The rover's drill runs on a tall aluminium 6061 channel that is fixed at its foot. Please steady it against the masts, 885 mm higher up. One a year.

Datum: drill axis, x ahead, y left. The channel opens forwards. Its web's inner face is at x = 87, and its legs reach x = 119 with inner faces at y = ±57. A 4 mm cable runs down inside, centred on x = 91. Ahead of it, a 30 mm square cross tube lies at x = 255, with upright M6 bolts at y = ±35 and 22 mm washers. Shims on the tube take up differences in height. Lifting eyes stand on the tube at y = ±70; 10 mm above it, their rings reach in to y = ±51.3.

The channel is placed by its foot, so it may stand up to 3 mm off at the bolts in any level direction. Drilling brings a torque of 22 N m about the drill axis and about 50 N fore and aft.

All loads lie in one level plane, so a flat plate works in its stiff direction. It is laser cut from 6 mm 6061, the channel's own alloy, and welded between the legs.

At the root it is 113.8 mm wide, 0.1 mm clear of each leg. It starts at x = 95, which leaves 8 mm to the web for the cable, and runs beside each leg for 24 mm. From x = 130 it tapers to 92 mm at the cross tube.

The bolt holes are 13 mm for M6, which gives 3.5 mm of play all round; the 22 mm washers still cover them. Sideways the plate can use all of it: beside the bolts its edge is at y = 47.2, and on 4 mm of shims it has 4.1 mm to the ring of a lifting eye. An end 96 mm wide would meet the ring after 2.3 mm, 0.7 mm short of the 3 mm needed. The joint holds by friction. If the stay took the whole torque, each bolt would carry 22 / 0.07 = 314 N, plus 25 N from the push. That needs about 2.3 kN of preload at a coefficient of 0.15.

A 64 mm hole in the middle saves 52 g.

The part in FreeCAD (millimetres):

```python
"""Drill stay."""

import FreeCAD as App
import Part
from FreeCAD import Vector

TUBE = 30
MAST_TIE_X = 255
STAY_T = 6
STAY_BOLT_Y = 35
STAY_HOLE = 13
COLUMN_X = 80
COLUMN_W = 130
COLUMN_LEG = 40
COLUMN_WALL = 8
RAIL_SEAT = 1  # milled into the back of the channel after welding; it leaves each rail a shoulder


def plate(face, thickness, holes=()):
    """A flat piece on z = 0, with through holes (diameter, points)."""
    part = face.extrude(Vector(0, 0, thickness))
    for d, points in holes:
        for x, y in points:
            part = part.cut(Part.makeCylinder(d / 2, thickness + 2, Vector(x, y, -1)))
    return part


COLUMN_BACK = COLUMN_X - RAIL_SEAT

root, half, tip = COLUMN_BACK + 2 * COLUMN_WALL, COLUMN_W / 2 - COLUMN_WALL - 0.1, MAST_TIE_X + TUBE / 2
side = [(root, half), (COLUMN_X + COLUMN_LEG + 10, half), (tip, STAY_BOLT_Y + 11)]  # the end has 4.1 to the ring of a lifting eye on each side

corners = [Vector(x, -y, 0) for x, y in side] + [Vector(x, y, 0) for x, y in side[::-1]]
outline = Part.Face(Part.makePolygon(corners + corners[:1]))

stay = plate(outline, STAY_T, [(STAY_HOLE, [(MAST_TIE_X, y) for y in (-STAY_BOLT_Y, STAY_BOLT_Y)]), (64, [(175, 0)])])

# Round the two upright edges at the tip
tip_edges = [e for e in stay.Edges if e.CenterOfMass.x > tip - 0.01 and e.BoundBox.ZLength > STAY_T / 2]
result = stay.makeFillet(8, tip_edges)
Part.show(result)
```
